A push-along model rover needs 30,000 tyres a year for rims that are already fixed.

The rim, measured from its middle plane:
- It is 20 mm wide in all.
- On each side a bead seat 29 mm in diameter runs from 6.4 to 8.8 mm out. It lies between a rib and a flange, both 30.4 mm across.

The vehicle:
- Its lowest part hangs 11.7 mm below the wheel's axis and sinks 1 mm more under payload. It must still clear the floor by 10 mm.
- The next wheel's axis is 64 mm away, and the tyres must not touch.
- A wheel carries about 1 N in use, and up to 10 N when someone presses on the deck.

The owner fits the tyre by hand, without glue, and it must not creep or come off. It should grip smooth indoor floors and look like an off-road tyre.

Ground clearance asks for a radius of at least 22.7 mm. I take 49.5 mm as the diameter, which leaves 14.5 mm to the next tyre.

Fitting by hand without glue calls for a soft, stretchy material. SEBS, a thermoplastic elastomer, is that, and it can be injection moulded like the harder plastics.

The tyre is hollow and 20 mm wide. Each bead is 2.4 mm wide and lies between the rim's rib and flange. Its bore is 28.6 mm, so it sits stretched by 0.4 mm and holds.

Two jaws form the tread and the plates form the sidewalls. The core inside cannot be drawn, so the tyre is stripped off it. The beads must pass a core 42.9 mm across, a stretch of one half. The 3.3 mm tread thickness sets that figure: a thinner tread would mean a larger core and more stretch.

The tread repeats 27 times: a hexagon between zigzag ribs, with shoulder blocks. Its grooves are 0.9 mm deep, leaving 2.4 mm beneath.

The model, in CadQuery:

```python
"""Tyre."""

import math
import cadquery as cq

WHEEL_W = 20
RIM_D = 30.4
FLANGE_T = 1.2
SEAT_D = 29
BEAD_W = 2.4
TYRE_D = 49.5
SHOULDER_R = 2
TYRE_WALL = 2.4
TREAD_T = 3.3  # the beads stretch by half to leave the core
STRETCH = 0.4  # of the beads on their seats
TREAD_PITCHES = 27
GROOVE_W = 0.7
GROOVE_DEPTH = 0.9
GROOVE_RUN_OUT = 0.2  # the shoulder grooves fade out at the sidewalls
ZIGZAGS = (1.7, 4.5)  # nearest that each pair of grooves comes to the middle of the tread
ZIGZAG_SWING = 1.2
SIDES = (-1, 1)


def tread_grooves():
    """The grooves of one pitch of the tread, about +x: a hexagon between zigzag ribs, and a cut across each shoulder."""
    angle = 360 / TREAD_PITCHES
    half = TYRE_D / 2 * math.tan(math.radians(angle / 2))
    floor = TYRE_D / 2 - GROOVE_DEPTH
    depth = 2 * SHOULDER_R + GROOVE_DEPTH
    grooves = cq.Workplane("YZ", origin=(floor - SHOULDER_R, 0, 0))
    for near in ZIGZAGS:
        line = [(-2 * half, near - ZIGZAG_SWING), (0, near + ZIGZAG_SWING), (2 * half, near - ZIGZAG_SWING)]
        outline = [(u, v - GROOVE_W / 2) for u, v in line] + [(u, v + GROOVE_W / 2) for u, v in line[::-1]]
        grooves = grooves.polyline(outline).close().extrude(depth)
    grooves = (
        grooves.moveTo(0, ZIGZAGS[1] + ZIGZAG_SWING + WHEEL_W / 4)
        .rect(GROOVE_W, WHEEL_W / 2)
        .extrude(depth)
        .mirror("XY", union=True)
    )
    for side in SIDES:
        grooves = grooves.union(
            cq.Workplane("XY")
            .box(2 * SHOULDER_R, GROOVE_W, 2 * ZIGZAGS[0])
            .translate((floor, 0, 0))
            .rotate((0, 0, 0), (0, 0, 1), side * angle / 2)
        )
    carcass = (
        cq.Sketch()
        .rect(2 * floor, WHEEL_W + GROOVE_RUN_OUT)
        .vertices()
        .fillet(SHOULDER_R - GROOVE_DEPTH / 2)
        .reset()
    )
    band = (
        cq.Sketch()
        .push([(floor, 0)])
        .rect(depth, WHEEL_W + SHOULDER_R)
        .reset()
        .face(carcass, mode="s")
    )
    pitch = (
        cq.Workplane("XZ")
        .placeSketch(band)
        .revolve(angle, (0, 0, 0), (0, 1, 0))
        .rotate((0, 0, 0), (0, 0, 1), -angle / 2)
    )
    return grooves.intersect(pitch)


def tyre_room():
    """The section of the air inside a tyre, from its axis out: past the rim's flanges, between the beads and under the tread."""
    seat = WHEEL_W / 2 - FLANGE_T
    bead, wall = seat - BEAD_W, WHEEL_W / 2 - TYRE_WALL
    bore, heel, crown = (SEAT_D - STRETCH) / 2, RIM_D / 2 + FLANGE_T, TYRE_D / 2 - TREAD_T
    upper = [(crown, wall), (heel + TYRE_WALL, wall), (heel, bead), (bore, bead), (bore, seat),
             (RIM_D / 2, seat), (RIM_D / 2, WHEEL_W / 2), (0, WHEEL_W / 2)]
    lower = [(x, -y) for x, y in upper[::-1]]
    return (
        cq.Sketch()
        .polygon([*upper, *lower, upper[0]])
        .vertices(">X")
        .fillet(SHOULDER_R / 2)
        .reset()
    )


grooves, room = tread_grooves(), tyre_room()
section = (
    cq.Sketch()
    .push([(TYRE_D / 4, 0)])
    .rect(TYRE_D / 2, WHEEL_W)
    .reset()
    .vertices(">X")
    .fillet(SHOULDER_R)
    .reset()
    .face(room, mode="s")
)
tyre = cq.Workplane("XZ").placeSketch(section).revolve(360, (0, 0, 0), (0, 1, 0))
tread = [
    grooves.val().moved(cq.Location((0, 0, 0), (0, 0, 1), 90 + (180 + 360 * i) / TREAD_PITCHES))
    for i in range(TREAD_PITCHES)
]

result = cq.Workplane(obj=tyre.val().cut(*tread).clean())
```
